In a small spring-up toy robot, this pin is the axis of the knee, and the same pin serves the hip. Measured from the robot's middle, it passes through two outer lugs that fill 8.2 to 10.8 mm on each side, and through a swinging link whose two cheeks fill 3.6 to 8.0 mm; between the cheeks it also carries a torsion spring with a 2.3 mm bore that tightens by about 3 % when wound. At the knee a wheel's inner face is 17.8 mm from the middle and a deck lies 3.1 mm below the axis. The link swings by up to 65°, a child may pull torso and legs apart with 90 N, the pin must never come out, and 200,000 are needed a year.

The spring sets the diameter. Wound, its bore shrinks to about 2.2 mm, so a 2.0 mm pin leaves it free and a 2.2 mm pin would leave it almost no play.

A 90 N pull puts 45 N on each side. Shear is 45 / 3.14 = 14 MPa. Taking the lever from mid cheek to mid lug, 3.7 mm, bending is 45 × 3.7 / 0.785 = 212 MPa at most, which drawn steel wire bears.

To keep it in for good I make it a rivet: C10C wire, headed in one blow, and soft enough to be peened over at assembly. The head is 3.4 mm across and 0.6 mm high, the closed tail 3.2 mm and 0.7 mm. Both stay clear of the deck and well short of the wheel. The shank is 21.6 mm long, exactly the width over the lugs. It has no shoulder, so that length alone doesn't keep peening from squeezing the lugs across the 0.2 mm gap onto the link and jamming it: the peening tool needs a fixed stop that leaves the closed rivet 22.9 mm long over head and tail.

The model, in build123d:

```python
"""Hinge pin."""

import math
from build123d import *

LUG_X = (8.2, 10.8)
HINGE_PIN_D = 2.0
HINGE_PIN_HEAD = (3.4, 0.6)
LEAD_IN = 0.3
RIVET_TAIL = (1.6, 0.7)


def outline(points, plane=Plane.XY, inset=0.0):
    """A face within a polygon whose corners may be rounded; inset moves all its sides inward."""
    if sum(a[0] * b[1] - a[1] * b[0] for a, b in zip(points, [*points[1:], points[0]])) < 0:
        points = points[::-1]
    corners = [Vector(*p[:2]) for p in points]
    inward = [Vector(0, 0, 1).cross((b - a).normalized()) for a, b in zip(corners, [*corners[1:], corners[0]])]
    turns = list(zip([inward[-1], *inward], inward))
    corners = [p + (m + n) / (1 + m.dot(n)) * inset for p, (m, n) in zip(corners, turns)]
    with BuildSketch() as sketch:
        Polygon(*corners, align=None)
        for p, corner, (m, n) in zip(points, corners, turns):
            if len(p) > 2:
                fillet(sketch.vertices().sort_by_distance(corner)[0], max(p[2] - math.copysign(1, m.cross(n).Z) * inset, 0.2))
    return plane * sketch.face()


def turned(section, plane=Plane.XY):
    """A section of (radius, height) revolved about the plane's normal."""
    return plane * Solid.revolve(outline(section, Plane.XZ), 360, Axis.Z)


def pin_section(head, steps, peened):
    """(r, z) from tail to head of a rivet whose head bears at z = 0; steps: (diameter, z of its end). Until it is peened its tail is plain and longer."""
    (d, z), (head_d, head_h), (grow, high) = steps[-1], head, RIVET_TAIL
    tip = z - high * grow ** 2
    section = [(0, z - high), (grow * d / 2, z - high), (grow * d / 2, z), (d / 2, z)] if peened else [(0, tip), (d / 2 - LEAD_IN, tip), (d / 2, tip + LEAD_IN)]
    for (thin, _), (thick, end) in zip(steps[:0:-1], steps[-2::-1]):
        section += [(thin / 2, end), (thick / 2, end)]
    return [*section, (steps[0][0] / 2, 0), (head_d / 2, 0), (head_d / 2, head_h - 0.25), (head_d / 2 - 0.25, head_h), (0, head_h)]


def hinge_pin_section(peened=True):
    return pin_section(HINGE_PIN_HEAD, [(HINGE_PIN_D, -2 * LUG_X[1])], peened)


with BuildPart() as pin:
    add(turned(hinge_pin_section()))

result = pin.part
```
